- One half of a ring that shelters two gas burners from side wind; an identical half, turned round, meets it on the centreline x = 0 and is TIG-welded to it there.
- The welded ring stands loose on a flat well floor, z = 0. The burners are at x = 0, y = ±110 mm, with bases 110 mm across and flames about 19 mm up.
- Floor slots, 16 × 2 mm and long in y, at x = 89.5, y = ±110 mm.
- Air comes up through floor slots that reach out to x = 80 mm. It must rise inside the ring.
- A pressed rib, 3 mm high and 10 mm wide, crosses under the ring at y = 0.
- A grate bar 8 mm wide crosses at y = 0, its underside 41 mm up. Grate rods start 51 mm up.
- Spills must run in under it, and fumes out over it.
- 4,000 halves a year.

The wall has to stand outside the air slots, so its long side is at x = 90 mm. It is 46 mm high: well above the flames, and 5 mm short of the grate rods, where the fumes leave.

Each half is one strip of 1 mm 304 sheet, laser-cut and given four 45° folds. These cut the corners off by 50 mm and make the thin wall stand stiffly.

Two 12 mm tabs drop 6 mm into the floor slots. Their 4 mm of play lets the hot guard grow.

Three arches, 40 mm long and 5 mm high, let spills through; the middle one also clears the rib. A notch 16 mm wide and 8 mm deep in the top edge passes the grate bar with 3 mm beneath it.

The part in OpenSCAD (millimetres):

```openscad
// Wind guard. One half of the ring.

$fn = 96;

T = 1;
DRAIN_L = 40;
DRAIN_W = 10;
ROD_D = 8;
GUARD_W = 180;
GUARD_L = 400;
GUARD_H = 46;
GUARD_CORNER = 50;
GUARD_TAB = 12;
GUARD_TAB_Y = 110;
ARCHES = 3;
ARCH_PITCH = 60;

x = GUARD_W / 2;
y = GUARD_L / 2;
c = GUARD_CORNER;
eps = 0.01;

module outline() {
    polygon([
        [-c, -y], [x - c, -y], [x, c - y],
        [x, y - c], [x - c, y], [-c, y]
    ]);
}

// bent sheet, open at the top, the bottom and the middle of the ring
module guard() {
    linear_extrude(GUARD_H)
        intersection() {
            difference() {
                offset(r = 2 * T) offset(delta = -2 * T) outline();
                offset(r = T) offset(delta = -2 * T) outline();
            }
            translate([0, -y - eps]) square([x + eps, 2 * y + 2 * eps]);
        }
}

// stands a profile, drawn in Y and Z, in the long wall;
// over lengthens it past both faces
module side(over = 0) {
    translate([x - T - over, 0, 0])
        rotate([90, 0, 90])
            linear_extrude(T + 2 * over)
                children();
}

module rounded_square(size, r) {
    offset(r = r) square(size - 2 * r, center = true);
}

module slot(length, width) {
    hull()
        for (s = [-1, 1])
            translate([s * (length - width) / 2, 0]) circle(d = width);
}

// tabs that stand in the floor slots
module tabs() {
    side()
        for (s = [-1, 1])
            translate([s * GUARD_TAB_Y, 0]) rounded_square(GUARD_TAB, 2);
}

// clears the grate's middle bar
module notch() {
    side(eps)
        translate([0, GUARD_H]) rounded_square(2 * ROD_D, 2);
}

// lets spills through
module arches() {
    side(eps)
        for (i = [0 : ARCHES - 1])
            translate([(i - (ARCHES - 1) / 2) * ARCH_PITCH, 0])
                slot(DRAIN_L, DRAIN_W);
}

difference() {
    union() {
        guard();
        tabs();
    }
    notch();
    arches();
}
```
